- **Job:** middle shaft of a slow travel gearbox. It takes its drive from one worm wheel and drives the next.
- **Datum:** heights along the shaft, from the axis of the driven wheel.
- **Driven wheel:** 23 teeth, module 1.5, for a single-start right-hand worm; centre distance 26.25 mm.
- **Driving wheel:** bore 10 mm, 18 mm long, sitting from -35 to -17, with a 3 x 3 x 12 parallel key.
- **Bearings:** two plain bushes, bore 8 mm and 8 mm long, with thrust faces at -35 and +23.5.
- **Load:** 38 N along the shaft, either way, when the tractor's wheels slip; 108 rpm at most.
- **Behaviour:** must not be driven backwards by the wheel.
- **Environment:** closed case, soft gear grease.
- **Quantity:** 3,000 a year.

The centre distance fixes the worm's pitch diameter: 2 x 26.25 - 23 x 1.5 = 18 mm. One start at module 1.5 then gives a lead angle of atan(1.5/18) = 4.8 degrees, flat enough to lock.

Worm and shaft are turned in one piece from C45, so there is no joint to slip or run out. The flanks are polished, because they slide on the wheel all the time.

- The thread is 21 mm across and 24 mm long, about five turns.
- The necks beside it are 13.5 mm, below the thread's 14.25 mm root, so the cutting tool runs out freely.
- The lower neck's shoulder is also the stop for the driving wheel, on a 10 mm seat with a keyway 1.8 mm deep.
- The journals are 7.95 mm, for 0.05 mm of running play.
- Between the thrust faces the shaft measures 58.1 mm, which leaves 0.4 mm of end play.

CAD program (build123d, mm):

```python
"""Upright worm."""

from collections import namedtuple
from math import atan, degrees, pi, radians, tan
from build123d import *

UP = (0, 0, 1)
AFT = (1, 0, 0)
SIDES = (-1, 1)
RUN = 0.05
Gear = namedtuple("Gear", "module teeth width shift helix backlash", defaults=(0, 0, 0.12))
Worm = namedtuple("Worm", "module pitch_d start end")


def stepped(start, *steps, chamfer=0.5):
    """Turned outline (diameter, z) from steps of (diameter, length), chamfered at both ends."""
    points, z = [], start
    for d, length in steps:
        points += [(d, z), (d, z + length)]
        z += length
    (first, _), (last, _) = points[0], points[-1]
    return [(first - 2 * chamfer, start), (first, start + abs(chamfer)), *points[1:-1], (last, z - abs(chamfer)), (last - 2 * chamfer, z)]


FOOT_T = 6
RIB_H = 8
RAIL_TOP = FOOT_T + RIB_H
TREAD_D = 76
AXLE_Z = RAIL_TOP + TREAD_D / 2
LEAD_ANGLE = degrees(atan(1 / 12))
FIRST_WHEEL = Gear(1, 30, 8, 0, LEAD_ANGLE, 0.2)
SPUR_PINION, AXLE_GEAR = Gear(1.5, 18, 14), Gear(1.5, 27, 12)
SPUR_CENTRES = SPUR_PINION.module * (SPUR_PINION.teeth + AXLE_GEAR.teeth) / 2
COUNTER_Z = AXLE_Z + 0.8 * SPUR_CENTRES
UPRIGHT_WORM = Worm(1.5, 18, -12, 12)
MOTOR_Z = 58
CASE_TOP = 104
GASKET_T = 0.5
LID_Z = CASE_TOP + GASKET_T
STEP_TOP = 42
WORM_BUSH = (8, 12, 8, 16, 2)
WORM_END_PLAY = 0.4
WHEEL_SEAT_D, WHEEL_SEAT_Z = 10, STEP_TOP + WORM_BUSH[4]
FIRST_HUB = MOTOR_Z - FIRST_WHEEL.width / 2 - WHEEL_SEAT_Z
WHEEL_SEAT_L = FIRST_HUB + FIRST_WHEEL.width
WORM_KEY = (3, 12, 1.8)  # DIN 6885 A
UPRIGHT_OUTSIDE = stepped(WHEEL_SEAT_Z - 7.5 - COUNTER_Z, (8 - RUN, 7.5), (WHEEL_SEAT_D - 0.03, WHEEL_SEAT_L),
                          (13.5, COUNTER_Z + UPRIGHT_WORM.start - WHEEL_SEAT_Z - WHEEL_SEAT_L), (21, 24),
                          (13.5, LID_Z - WORM_BUSH[4] - WORM_END_PLAY - COUNTER_Z - UPRIGHT_WORM.end), (8 - RUN, 7.5))


def outline(corners, plane=Plane.XY):
    """A sketch through corners (u, v) or (u, v, radius)."""
    points = [corner[:2] for corner in corners]
    clockwise = sum(a[0] * b[1] - a[1] * b[0] for a, b in zip(points, points[1:] + points[:1])) < 0
    with BuildSketch(plane) as sketch:
        Polygon(*points[::-1 if clockwise else 1], align=None)
        for u, v, *radius in corners:
            if any(radius):
                fillet(sketch.vertices().sort_by_distance((u, v, 0))[0], radius[0])
    return sketch.sketch


def turned(outside, inside=None, at=(0, 0, 0), along=UP, mode=Mode.ADD):
    """A revolve of outlines (diameter, z[, radius]); without inside it is solid."""
    inside = inside or [(0, z) for d, z, *_ in (outside[0], outside[-1]) if d]
    frame = Plane(at, z_dir=along)
    corners = [(d / 2, *rest) for d, *rest in [*outside, *reversed(inside)]]
    return revolve(outline(corners, Plane(at, x_dir=frame.x_dir, z_dir=-frame.y_dir)), Axis(at, along), mode=mode)


def slot(start, end, width, out, depth):
    """A milled slot with round ends about start and end, from its floor outward."""
    start, end = Vector(start), Vector(end)
    with BuildSketch(Plane((start + end) / 2, x_dir=end - start, z_dir=out)) as sketch:
        SlotCenterToCenter((end - start).length, width)
    extrude(sketch.sketch, depth, mode=Mode.SUBTRACT)


def keyseat_line(key, shaft_d, z):
    width, length, depth = key
    return [(shaft_d / 2 - depth, 0, z + side * (length - width) / 2) for side in SIDES]


def rack_gap(module, pitch_line, middle):
    """One gap of a 20 degree rack or worm: (height, place along it)."""
    half = lambda height: pi * module / 4 + height * tan(radians(20))
    low, high = -1.25 * module, 1.2 * module
    return [(pitch_line + height, middle + side * half(height)) for height, side in ((low, -1), (high, -1), (high, 1), (low, 1))]


def wormed(worm):
    """A right-hand, single-start groove that passes +X at z = 0."""
    lead = pi * worm.module
    with BuildPart() as groove:
        with BuildLine() as path:
            Helix(lead, lead, worm.pitch_d / 2)
        sweep(outline(rack_gap(worm.module, worm.pitch_d / 2, 0), Plane.XZ), path.line, is_frenet=True)
    for turn in range(round(worm.start / lead) - 1, round(worm.end / lead) + 1):
        add(groove.part.moved(Pos(0, 0, turn * lead)), mode=Mode.SUBTRACT)


WORM_KEY_Z = WHEEL_SEAT_Z + WHEEL_SEAT_L / 2 - COUNTER_Z

with BuildPart() as worm:
    turned(UPRIGHT_OUTSIDE)
    wormed(UPRIGHT_WORM)
    slot(*keyseat_line(WORM_KEY, WHEEL_SEAT_D, WORM_KEY_Z), WORM_KEY[0], AFT, 4)

result = worm.part
```
